- **Job:** one of the two side beams of a 3 m cable ladder. The same part must serve left and right. 80,000 a year.
- **Rungs:** ten butt on its flat cable face, centred 150, 450 ... 2,850 mm from one end. Each is a hollow channel 41.3 mm wide, from 4 to 25 mm above the bottom edge. It is welded on before the ladder is hot-dip galvanized, so its end must be able to breathe and drain through this part.
- **Cables:** they lie on the rungs, up to 65 mm deep.
- **Next section:** butts at each end, joined by a plate on the outside and M10 square-neck bolts (neck 9.42 to 10.58 mm) put in from the cable side. M10 earth lugs fit anywhere.
- **Brackets:** 3 m apart, with clamps on the outside at the bottom.
- **Room:** 120 mm high, 50 mm outward from the cable face.
- **Load:** 564 N/m, plus 893 N at mid-span. Sag 15 mm at most.
- **Surroundings:** damp C3 air for 20 years; bare hands on the long edges.

The cables need 25 + 65 = 90 mm of height; 100 leaves some spare. A C-section with 25 mm flanges turned outward keeps the cable face flat and gives the clamps a ledge. Lips of 10 mm stiffen the flanges, and 7 mm returns hide the cut edges.

At 2 mm thick, the slotted section has about 421,000 mm⁴ and sags 12.4 mm. It is S355, punched flat and roll formed, since 240 km a year pays for the rolls. Inside radii are 2 mm.

Slots of 28 x 11 mm become 10.87 high after 65 µm of zinc a face, so the square neck enters but cannot turn. Their pitch, 300 / 7 mm, puts a lower-row slot at every rung end. The pattern is the same from either end, so the rail fits both sides.

Flange holes of 7 mm drain the gutter behind the lower lip. They stand 4 mm, two thicknesses, clear of the web bend.

The model, in CadQuery:

```python
"""Side rail, lying on its cable face (z = 0). x runs along it from mid-length, y up it from mid-height."""

import cadquery as cq

LENGTH = 3000
RUNG_PITCH = 300
SLOT_R = 1  # corners of the slot punches
RAIL_T = 2
RAIL_H = 100
FLANGE = 25
LIP = 10
LIP_RETURN = 7
RAIL_BEND_R = RAIL_T  # inside
WEB_SLOT = (28, 11)  # holds the square neck of an M10 splice bolt (ISO 8678); takes an M10 earth lug
WEB_SLOT_PITCH = RUNG_PITCH / 7  # a slot of the lower row vents each rung end in the zinc bath
WEB_SLOT_ROWS = 50  # between the two rows
FLANGE_HOLE_D = 7  # drains the flange, or takes an M6 screw
FLANGE_HOLE_AT = 11.5  # from the cable face of the web: a pan head passes the return
FLANGE_HOLE_PITCH = 3 * WEB_SLOT_PITCH
WEB_SLOT_GRID = (WEB_SLOT_PITCH, WEB_SLOT_ROWS, round(LENGTH / WEB_SLOT_PITCH), 2)
FLANGE_HOLE_GRID = (FLANGE_HOLE_PITCH, 1, int(LENGTH / FLANGE_HOLE_PITCH) + 1, 1)


def rolled_section(t, bend_r):
    """A symmetric section of one thickness, with round bends."""
    outer_r = bend_r + t
    flange_y, return_y = RAIL_H / 2, RAIL_H / 2 - LIP
    return (
        cq.Workplane("YZ", origin=(-LENGTH / 2, 0, 0))
        # outside: web, flange, lip, return
        .hLineTo(flange_y - outer_r)
        .tangentArcPoint((outer_r, outer_r))
        .vLineTo(FLANGE - outer_r)
        .tangentArcPoint((-outer_r, outer_r))
        .hLineTo(return_y + outer_r)
        .tangentArcPoint((-outer_r, -outer_r))
        .vLineTo(FLANGE - LIP_RETURN)
        # inside: return, lip, flange, web
        .hLineTo(return_y + t)
        .vLineTo(FLANGE - outer_r)
        .tangentArcPoint((bend_r, bend_r))
        .hLineTo(flange_y - outer_r)
        .tangentArcPoint((bend_r, -bend_r))
        .vLineTo(outer_r)
        .tangentArcPoint((-bend_r, -bend_r))
        .hLineTo(0)
        .mirrorY()
    )


web_slot = (
    cq.Workplane("XY")
    .box(*WEB_SLOT, RAIL_T, centered=(True, True, False))
    .edges("|Z")
    .fillet(SLOT_R)
    .val()
)
web_slots = cq.Workplane("XY").rarray(*WEB_SLOT_GRID).eachpoint(lambda loc: web_slot.moved(loc))

flange_holes = (
    cq.Workplane("XZ", origin=(0, RAIL_H / 2, FLANGE_HOLE_AT))
    .rarray(*FLANGE_HOLE_GRID)
    .circle(FLANGE_HOLE_D / 2)
    .extrude(RAIL_H)
)

rail = rolled_section(RAIL_T, RAIL_BEND_R).extrude(LENGTH).cut(web_slots).cut(flange_holes)

result = rail
```
